- Carries a drone's flight electronics, 0.14 kg held by foam tape, and the 80 g cover over them.
- Datum: the drone's vertical axis; angles from X.
- Below: four M3 posts at a radius of 85 mm, at 0, 90, 180 and 270 degrees.
- Above: four cover mounts, each with a screw of 2.9 mm at a radius of 100 mm, at 45 degrees and every 90 from there.
- Units: 51 x 38 mm at the centre; 41 x 31 at Y 43; 40 x 28 at Y -45; 24 x 40 at X 46 and -46.
- Signal leads rise at a radius of 72 mm, at 22.5 degrees and every 45 from there, and at -45 degrees. They end in plugs of 8 x 2.6 mm.
- A power pair, 5.8 mm across, rises at Y -25.
- All leads pass in grommets with a 1 mm wall.
- The cover's inside allows a radius of 107 mm.
- Landing: 18 g. 200 a year.

A flat disc of 2 mm phenolic laminate, routed, is enough here. At 18 g the 0.22 kg and the deck's own 0.09 kg weigh about 55 N. Spread along a 100 mm strip across the 170 mm between opposite posts, that bends it to roughly 18 MPa, against a strength of 100.

The disc is 210 mm across. That stays 2 mm within the radius that the cover allows and leaves about 3 mm of material outside the cover's screw holes.

Nine 14 mm holes pass the signal leads. Inside a grommet that leaves 12 mm, so the 8 mm plugs go through without being taken off. The power pair has an 8 mm hole at Y -25, in the 12 mm gap between the centre unit and the one at Y -45; its grommet leaves 6 mm.

All eight screw holes are 3.2 mm. The units need none, as tape holds them.

CAD program (CadQuery, mm):

```python
"""Avionics deck."""

from math import cos, radians, sin
import cadquery as cq

THIN = 2
M3_CLEAR = 3.2
ARMS = 8
FIRST_ARM = 22.5
ARM_STEP = 360 / ARMS
AVIONICS_SPACER_R = 85
AVIONICS_D, AVIONICS_HOLE_R, AVIONICS_HOLE_D, FEED_HOLE_R, FEED_HOLE_D = 210, 72, 14, 25, 8
LUG_SCREW_R = 100


def polar(radius, angle):
    return radius * cos(radians(angle)), radius * sin(radians(angle))


def ring(radius, count, start=0):
    return [polar(radius, start + 360 * k / count) for k in range(count)]


AVIONICS_HOLES = ring(AVIONICS_HOLE_R, ARMS, FIRST_ARM) + [polar(AVIONICS_HOLE_R, -ARM_STEP)]


def holes(points, diameter):
    return cq.Workplane("XY").pushPoints(points).circle(diameter / 2).extrude(THIN)


deck = (
    cq.Workplane("XY")
    .circle(AVIONICS_D / 2)
    .extrude(THIN)
    .cut(holes(ring(AVIONICS_SPACER_R, 4) + ring(LUG_SCREW_R, 4, ARM_STEP), M3_CLEAR))
    .cut(holes(AVIONICS_HOLES, AVIONICS_HOLE_D))
    .cut(holes([(0, -FEED_HOLE_R)], FEED_HOLE_D))
)

result = deck
```
